An electrical rack has four posts, and one of them also carries the rear door. Please design that one. Heights are from its lower end.

A screw foot's plate, 50 x 50 mm, is welded underneath, and the rack's sheet top rests on the post at 1,658 mm. Rails 50 mm high are welded to two adjacent faces at both ends, and three braces, 50 mm high, at 480, 920 and 1,340 mm. A 3 mm equipment rail is welded along the face towards the middle of the rack.

The door has three lift-off hinges on the post's rear face. Each has a 3.8 mm peg, at 206, 786 and 1,366 mm, and an M4 screw 20 mm above it. They lie 17 mm from the post's centre line, towards the middle of the rack.

The door weighs 10 kg and is 480 mm wide. The loaded rack weighs about 250 kg. Indoor, 12 a year.

A quarter of the rack is about 610 N. Tube of 50 x 50 x 2 mm has about 370 mm² of steel, so the stress is under 2 MPa. The size comes from the neighbours instead: 50 mm matches the foot plate and gives the rails a full face to weld to.

The door's weight acts about 250 mm from the hinges, which is 25 N m. Over the 1,160 mm between top and bottom hinge this makes only 21 N of pull. A 2 mm wall gives M4 nearly three turns, which holds that easily, so the threads are cut straight into the wall.

The post is S235, sawn to 1,658 mm. Six holes are drilled in the rear face, two per hinge: the upper one is tapped, and the peg of each hinge sits in the lower one. The peg takes the door's weight, and the screw only holds the hinge against the face. After welding, the rack is powder coated black, with the six holes plugged: a coat of about 0.08 mm would clog the threads and take most of the pegs' 0.2 mm of play.

The model, in build123d:

```python
"""Power rack hinge post."""

import math
from build123d import *

TUBE, TUBE_WALL = 50, 3
HINGE_POST = 17
HINGE_PEG, HINGE_SCREW = HINGE_FIXINGS = 44, 24  # each half has a peg and a screw
HINGE_ZS = [205 + 543 * k for k in range(4)]
RACK_Z = 80
RACK_WALL = 2
POWER_TOP = 1738
RACK_HINGE_ZS = (330, 910, 1490)
CENTRE, CUT = [(0, 0)], Mode.SUBTRACT


def spot(axis, u, v, along):
    return {"Z": (u, v, along), "X": (along, u, v), "Y": (u, along, v)}[axis]


def raise_sketch(sketch, a, b, axis="Z", mode=Mode.ADD):
    plane = {"Z": Plane.XY.offset(a), "X": Plane.YZ.offset(a), "Y": Plane.XZ.offset(-a)}[axis]
    extrude(plane * sketch, amount=abs(b - a), dir=spot(axis, 0, 0, math.copysign(1, b - a)), mode=mode)


def boss(d, a, b, at=CENTRE, axis="Z", mode=Mode.ADD):
    with BuildSketch() as section:
        with Locations(*at):
            Circle(d / 2)
    raise_sketch(section.sketch, a, b, axis, mode)


def drill(d, a, b, at=CENTRE, axis="Z"):
    boss(d, a, b, at, axis, CUT)


def pad(wide, long, radius, a, b, at=CENTRE, axis="Z", mode=Mode.ADD, rim=0):
    """A rectangle with round corners; with rim, only a band of that width inside its outline."""
    with BuildSketch() as section:
        with Locations(*at):
            RectangleRounded(wide, long, radius) if radius else Rectangle(wide, long)
            if rim:
                RectangleRounded(wide - 2 * rim, long - 2 * rim, radius - rim, mode=CUT)
    raise_sketch(section.sketch, a, b, axis, mode)


def box_tube(a, b, axis, wall=TUBE_WALL):
    pad(TUBE, TUBE, wall + 2, a, b, axis=axis, rim=wall)


def hinge_holes(z0, z1, sides, heights=HINGE_ZS):
    return [(side * HINGE_POST, z - drop - z0) for z in heights if z0 < z < z1 for drop in HINGE_FIXINGS for side in sides]


top = POWER_TOP
hinges = RACK_HINGE_ZS

with BuildPart() as part:
    box_tube(0, top - RACK_Z, "Z", RACK_WALL)
    if hinges:
        drill(4, TUBE / 2 - RACK_WALL, TUBE / 2, hinge_holes(RACK_Z, top, (-1,), hinges), "Y")

result = part.part
```
